Inside a carrier's thin-walled hull, an upright must carry the track frame's bending from two screw bosses to the floor and to a cross member above. A drive motor stands in the way. Measure from the wall's inner face and the floor's upper face.

- Bosses 22 mm in diameter and 28 long stand on the wall at heights 24 and 162.
- The motor is 110 mm square with its corners cut by 31. Its axis is 65 from the wall at height 92.5, which leaves 10 mm beside it.
- A 30 mm square cross member passes against the upright's face, from height 219 to 249. A ledge lies on top at 249.
- In a laden turn on the spot the frame pushes on one boss and pulls on the other with 1.4 kN. The 8 mm frame outside bridges both rows and shares the bending.
- All joints are permanent.
- Yearly need: 600.

Four-millimetre S235 plate on edge suits this: it is deep in the direction of bending, and a laser cuts the awkward outline at no extra cost. It is welded to wall, floor, bosses and cross member.

Just above and below the motor the plate is 42 mm deep. Foot and head widen to 70 mm, for longer welds on the floor and against the member. Two notches, 28.1 deep and 22.2 high, fit round the bosses, so each boss is welded straight to the rib.

Beside the motor the edge steps back to leave 3 mm of air. Only 7 mm of plate remains there. Its slopes follow the motor's cut corners, so the neck is no longer than it must be, and its corners have 8 mm radii.

This neck is the weak spot. The frame outside carries most of the bending between the rows; I estimate 180 MPa in the neck against 235 MPa yield, still to be tested.

CAD program (CadQuery, mm):

```python
"""Motor rib.

x runs toward the wall, whose inner face is at x = 297; y runs up, and the floor's upper face is at y = 170.
"""

import math
import cadquery as cq

HULL_X = 300
HULL_TOP = 427
WALL, SHEET, COVER_T = 3, 2, 3
FLOOR_Z = 168
HULL_IN = HULL_X - WALL
DECK_Z = HULL_TOP - COVER_T - SHEET
MEMBER = 30
BOSS_D = 22
SIDE_RIB_T = 4
SIDE_RIB_DEEP = 42
SIDE_RIB_LAP = 70
LINK = 60
CORD = 6
WHEEL_R = 67.5
TOP_Z = 284.5
TEETH = 10
ROOT_R = round(TEETH * LINK / math.tau, 1) - CORD
SPROCKET_Z = TOP_Z + WHEEL_R - ROOT_R
BOLT_ROWS = (194, 332)
FRAME_BOSS_L = 28
MOTOR_X = 232
MOTOR = 110
MOTOR_CHAMFER = 31


def outline(points):
    """A closed sketch through corners (u, v), or (u, v, radius) where they are rounded; the first is sharp."""
    corners = [cq.Vector(p[0], p[1]) for p in points]
    sketch = cq.Workplane("XY").moveTo(*points[0])
    for k in range(1, len(points)):
        point, corner = points[k], corners[k]
        if len(point) == 2:
            sketch = sketch.lineTo(*point)
            continue
        back, on = (corners[k - 1] - corner).normalized(), (corners[(k + 1) % len(corners)] - corner).normalized()
        leg = point[2] / math.tan(math.acos(back.dot(on)) / 2)
        start, end = corner + back * leg, corner + on * leg
        sketch = sketch.lineTo(start.x, start.y).tangentArcPoint((end.x, end.y), relative=False)
    return sketch.close()


def upright_rib(waist=()):
    """It stands on the floor against the hull's side, and is notched for a boss of each row; its head laps the cross member and ends under the ledge."""
    low, high, edge = FLOOR_Z + SHEET, DECK_Z - WALL, HULL_IN - SIDE_RIB_DEEP
    head = [(edge, high - MEMBER - 25, 20), (HULL_IN - SIDE_RIB_LAP, high - MEMBER, 4), (HULL_IN - SIDE_RIB_LAP, high)]
    notches = (
        cq.Workplane("XY")
        .pushPoints([(HULL_IN, z) for z in BOLT_ROWS])
        .rect(2 * FRAME_BOSS_L + 0.2, BOSS_D + 0.2)
        .extrude(SIDE_RIB_T)
    )
    return (
        outline([(HULL_IN, high), (HULL_IN, low), (HULL_IN - SIDE_RIB_LAP, low), (edge, BOLT_ROWS[0], 20), *waist, *head])
        .extrude(SIDE_RIB_T)
        .cut(notches)
    )


neck, flat = MOTOR_X + MOTOR / 2 + 3, MOTOR / 2 - MOTOR_CHAMFER + 2
slope = neck - HULL_IN + SIDE_RIB_DEEP

result = upright_rib([(neck - slope, SPROCKET_Z - flat - slope), (neck, SPROCKET_Z - flat, 8), (neck, SPROCKET_Z + flat, 8), (neck - slope, SPROCKET_Z + flat + slope, 8)])
```
